In a robot's balancing unit, a rod pulls this piston against a compression spring inside a greased sleeve. Take the face on which the spring stands as datum. The spring is 46.5 mm outside and 32.5 mm inside, and presses with up to 1.4 kN; the sleeve's bore is 48 mm. The pulling rod comes through the middle of the spring. It has a 16 mm body that ends in a shoulder 17 mm from the datum, and from there an M12 stud 20 mm long, relieved for its first 4 mm. The stroke is about 75 mm, made at every swing of the arm. Annual quantity is 2,400, two for each robot.

The piston has to seat the spring squarely, keep it central and hold the rod. Two diameters and a thread do this, so it is turned from C45 bar and tapped in one chucking. It runs in grease and stays unpainted.

The collar is 47.4 mm in diameter and 8 mm thick. This leaves 0.3 mm all round in the sleeve: it guides the piston and lets grease pass. It covers the full width of the spring's end coil.

A 31 mm spigot, 17 mm long, enters the spring with 0.75 mm clearance each side, so the coil stays close to the middle. The spigot also gives the thread its length. The M12 hole runs right through the 25 mm piece, and the rod screws in until its shoulder meets the spigot's end. The spring twists the piston a little at every stroke, and nothing in the shape of the two parts stops it from unscrewing, so both threads are degreased and the rod is tightened there with medium-strength thread lock, which cures before the grease goes in. Sixteen millimetres of full thread engage, and 1.4 kN loads the stud's 9.4 mm relief with only 20 MPa.

The model, in FreeCAD:

```python
"""Spring plug. The datum, the face on which the spring stands, lies at z = 92, and the spigot points to +z."""

import FreeCAD as App
import Part
from FreeCAD import Vector

LEAD_IN = 0.5
SLEEVE_BORE = 48
SPRING_SEATS = (92, 418)
PISTON = [(SLEEVE_BORE - 0.6, SPRING_SEATS[0] - 8, SPRING_SEATS[0]), (31, SPRING_SEATS[0], SPRING_SEATS[0] + 17)]


def turned(outside, inside, edge=LEAD_IN):
    """A body of steps (diameter, from, to) about z, with its outer corners chamfered."""
    points = [Vector(d / 2, 0, z) for d, *span in outside for z in span]
    points += [Vector(d / 2, 0, z) for d, *span in inside for z in span][::-1]
    profile = []
    for a, b, c in zip(points[-1:] + points, points, points[1:] + points[:1]):
        if (b - a).cross(c - b).y < 0:
            profile += [b + (a - b).normalize() * edge, b + (c - b).normalize() * edge]
        else:
            profile.append(b)
    face = Part.Face(Part.makePolygon(profile + profile[:1]))
    return face.revolve(Vector(0, 0, 0), Vector(0, 0, 1), 360)


def make_spring_plug():
    # the piston, which runs in grease; its M12 thread is fitted dry, with thread lock
    return turned(PISTON, [(12, PISTON[0][1], PISTON[1][2])])


result = make_spring_plug()
Part.show(result)
```
